- Job: the pressure tube of a two-piston air cylinder that closes a spot welding gun.
- Datum: rear face of the front closure's collar, on the axis. Sizes run rearward.
- Pistons: for a 70 mm bore, with O-rings of 3.5 mm cord.
- Closures: 69.9 mm bodies facing inward, with 71.9 mm collars 2.9 mm thick outside them. The rear collar's inner face is at 247. A 72 x 2.5 mm retaining ring holds each collar.
- Partition: 38 mm long, centred at 122, held by a 70 x 2.5 mm ring on each side. It goes in from the rear with its O-rings on. A 14 mm air fitting enters it at 122.
- Vent of 3.5 mm at 2, opposite that fitting. Two M6 countersunk screws enter the rear closure at 237, 55° to either side of that fitting.
- Load: 6.9 bar; 4.8 kN pulls the tube back against the front closure's ring.
- Room: a bracket passes 43.5 mm from the axis. Wet. 150 a year.

Pressure hardly matters here: with 5 mm of wall left under the end rings' grooves, 6.9 bar gives about 5 MPa. The screws and rings set the wall. An M6 countersink goes 4 mm deep, so I take 7.5 mm of wall and 85 mm outside, which clears the bracket by 1 mm.

It is steel tube, turned, then honed to 70 mm. Against water it still needs a coating.

Each end opens to 72 mm for 10 mm, which gives the collar a step to seat on and the ring a 75 mm groove. The pull of 4.8 kN on the groove's 346 mm² is 14 MPa. Overall length is 267 mm.

O-rings would be cut where they cross holes and groove edges. The bore is therefore relieved to 71 mm at the vent, the rear screws, the port and the partition's rings, with 1.5 mm ramps back to size. The port hole is 14.5 mm, so the fitting in it also keeps the partition from turning.

The model, in CadQuery:

```python
"""Barrel, along z from its front end; the brief's datum is at z = 10.

Places named _Y count from 3 mm ahead of that end.
"""

from math import cos, radians, sin
import cadquery as cq

SUNK_HEADS = {6: (13.44, 4), 10: (20, 6)}  # ISO 10642 M6 and DIN 7991 M10: head, key
LEAD = 0.5
RUN = 0.05
TIP_GAP, RETRACT, OVERTRAVEL = 9, 23, 20  # to closed tips; to fully open; left for cap wear
BARREL_Y, BARREL_L, BARREL_D, VENT_Y, VENT_D = 3, 267, 85, 15, 3.5
BORE_D, MOUTH_D, MOUTH_L = 70, 72, 10
RELIEF_D, RELIEF_RAMP, FRONT_RELIEF, PORT_RELIEF, REAR_RELIEF = 71, 1.5, 14.5, 16, 24  # lets the seals pass the cross holes and grooves
RING_D, RING_T, RING_SLOT, RING_IN = 75, 2.5, 2.65, 4.5  # DIN 472 ring for a 72 mm bore
PARTITION_RING_D = 73  # DIN 472 ring for a 70 mm bore, one on each side of the partition
CLOSURE_END = 38
PISTON_L = 22
PARTITION_L = 38
END_GAP = 4
STROKE = RETRACT + TIP_GAP + OVERTRAVEL
PISTON_Y = CLOSURE_END + TIP_GAP + OVERTRAVEL
PARTITION_Y = PISTON_Y + PISTON_L + RETRACT + END_GAP
TIE_L = STROKE + PARTITION_L + 2 * END_GAP
REAR_PISTON_Y = PISTON_Y + PISTON_L + TIE_L
REAR_Y = REAR_PISTON_Y + PISTON_L + RETRACT
REAR_SCREW_Z = 18
RADIAL_ANGLES, RADIAL_HEAD_R = (35, 145), 41.9  # the rear closure's screws, on the air fitting's side; radius at the top of their heads
RADIAL_SUNK = (6.6, SUNK_HEADS[6][0] + BARREL_D - 2 * RADIAL_HEAD_R, 90, 8)  # diameter, countersink's diameter and angle, depth
BARREL_VENT = (VENT_D, 8)  # diameter, depth
FITTING_D = 14
BARREL_PORT = (FITTING_D + 0.5, 10)  # the fitting in it keeps the partition from turning


def section(*corners):
    """The half section of a round piece, through corners (diameter, z) or (diameter, z, chamfer)."""
    at = [cq.Vector(c[0] / 2, c[1]) for c in corners]
    points = []
    for i, (c, p) in enumerate(zip(corners, at)):
        sides = (at[i - 1], at[(i + 1) % len(at)])
        points += [p + (q - p).normalized() * c[2] for q in sides] if len(c) == 3 else [p]
    return cq.Workplane("XZ").polyline([(p.x, p.y) for p in points]).close()


def groove(top, root, z, width):
    """The corners of a groove about z, in rising order."""
    return [(top, z - width / 2), (root, z - width / 2), (root, z + width / 2), (top, z + width / 2)]


def radial(angle, r, z):
    """The workplane at radius r that looks outward."""
    x, y = cos(radians(angle)), sin(radians(angle))
    return cq.Workplane(cq.Plane(origin=(r * x, r * y, z), xDir=(0, 0, 1), normal=(x, y, 0)))


PORT_Z = PARTITION_Y + PARTITION_L / 2 - BARREL_Y
BARREL_SCREWS = [(a, REAR_Y + REAR_SCREW_Z - BARREL_Y) for a in RADIAL_ANGLES]
RING_OUT = PARTITION_L / 2 + RING_T + RUN  # from the port to the wall that each of the partition's rings bears on
RING_NEAR = RING_OUT - RING_SLOT


def barrel_section():
    mouth = [(MOUTH_D, 0, LEAD), *groove(MOUTH_D, RING_D, RING_IN + RING_SLOT / 2, RING_SLOT), (MOUTH_D, MOUTH_L), (RELIEF_D, MOUTH_L)]
    front, rear = ([*mouth, (RELIEF_D, z), (BORE_D, z + RELIEF_RAMP)] for z in (FRONT_RELIEF, REAR_RELIEF))
    half = [(RELIEF_D, PORT_RELIEF / 2), (BORE_D, PORT_RELIEF / 2 + RELIEF_RAMP), (BORE_D, RING_NEAR - RELIEF_RAMP), (RELIEF_D, RING_NEAR),
            (PARTITION_RING_D, RING_NEAR), (PARTITION_RING_D, RING_OUT), (BORE_D, RING_OUT)]
    port = [(d, PORT_Z + z) for d, z in half[::-1]] + [(d, PORT_Z - z) for d, z in half]
    return section((BARREL_D, 0, 1.5), (BARREL_D, BARREL_L, 1), *[(d, BARREL_L - z, *c) for d, z, *c in rear], *port, *front[::-1])


barrel = barrel_section().revolve(360, (0, 0), (0, 1))
barrel = (
    barrel.copyWorkplane(radial(-90, BARREL_D / 2, VENT_Y - BARREL_Y))
    .pushPoints([(0, 0)])
    .hole(*BARREL_VENT)
)
barrel = (
    barrel.copyWorkplane(radial(90, BARREL_D / 2, PORT_Z))
    .pushPoints([(0, 0)])
    .hole(*BARREL_PORT)
)
for a, z in BARREL_SCREWS:
    barrel = (
        barrel.copyWorkplane(radial(a, BARREL_D / 2, z))
        .pushPoints([(0, 0)])
        .cskHole(*RADIAL_SUNK)
    )

result = barrel
```
